Hold the stepper motor that drives a toothed belt in a lab washer. It stands on the wet side, where a hose may drip.

Datum: on the chassis top, under the shaft, in the plane of the motor's mounting face; y positive toward the motor.

- Shaft: 28 mm up, pointing to −y. Motor: 42.3 mm square, centring collar 22 x 2 mm, four M3 threads on a 31 mm square.
- Belt centre at y −19. The pulley's hub comes back to y −7.5.
- The chassis has 3.4 mm holes at x ±12, y −20, reached by screws from below only.
- A moving bracket comes within 27 mm on the right, and a pillar stands 33 mm in front.

The belt pulls sideways with 16 N at stall, on top of its tension. Each of its two runs bears 26 N at most. Quantity: 1,500 a year.

A single bent angle does this job without a casting tool: 3 mm DC01 steel, laser cut, bent once, tapped and zinc plated against drips.

The upright is 46 mm wide and 51 mm high, enough to back the whole motor face. A 22.3 mm hole centres the motor on its collar, and four 3.4 mm holes take its screws. At 3 mm thick the sheet leaves 4.5 mm to the pulley's hub.

The foot points forward, under the pulley, where the chassis holes are. Its two M3 threads are cut straight into the sheet, six turns each, so screws from below need no loose nuts.

The belt pulls along the upright's width, its stiff direction. At stall 16 N x 28 mm / 24 mm puts 19 N on a foot screw. The belt's tension comes on top: with both runs at the 26 N that they bear, 52 N x 28 mm / 24 mm puts 61 N on it, still little for an M3 screw. The lower motor holes end 4.8 mm above the bend.

The part in build123d (millimetres):

```python
"""Motor stand. Its origin lies on the upright's front, 3 mm in front of the brief's datum: the motor's mounting face is at y = 3."""

from build123d import *

FOOT_H = 10
SHEET = 3
FLOOR = FOOT_H + SHEET
BELT_Z = 41
STAND_HOLES = [(-12, -17), (12, -17)]
NEMA_HOLES = [(x, y) for x in (-15.5, 15.5) for y in (-15.5, 15.5)]  # NEMA 17
UP = (0, 0, 1)
AFT = (0, 1, 0)


def bore(point, way, d, depth):
    return Solid.make_cylinder(d / 2, depth, Plane(point, z_dir=way))


def strip(points, t, r):
    """The section of sheet t thick, bent to inner radius r along a middle line."""
    with BuildLine(mode=Mode.PRIVATE) as middle:
        FilletPolyline(*points, radius=r + t / 2)
    left, right = (Face(middle.wire().offset_2d(t / 2, side=side)) for side in (Side.LEFT, Side.RIGHT))
    return left + right


def through_sheet(holes, t=SHEET):
    return [bore(point, way, d, t) for point, way, d in holes]


def angle(width, foot, height, t):
    """A bent angle: the upright's front lies on y = 0, the foot on z = 0 and toward -y."""
    return extrude(Plane.YZ * strip([(-foot, t / 2), (t / 2, t / 2), (t / 2, height)], t, t), amount=width / 2, both=True, mode=Mode.PRIVATE)


STAND_AXIS = BELT_Z - FLOOR


def stand_taps(idler=False):
    return [((*p, 0), UP, 3) for p in STAND_HOLES] + [((0, 0, STAND_AXIS), AFT, 5)] * idler


def motor_holes():
    return [((x, 0, STAND_AXIS + z), AFT, 3.4) for x, z in NEMA_HOLES]


with BuildPart() as stand:
    add(angle(46, 24, STAND_AXIS + 23, SHEET))
    add([bore((0, 0, STAND_AXIS), AFT, 22.3, SHEET), *through_sheet(stand_taps() + motor_holes())], mode=Mode.SUBTRACT)

result = stand.part
```
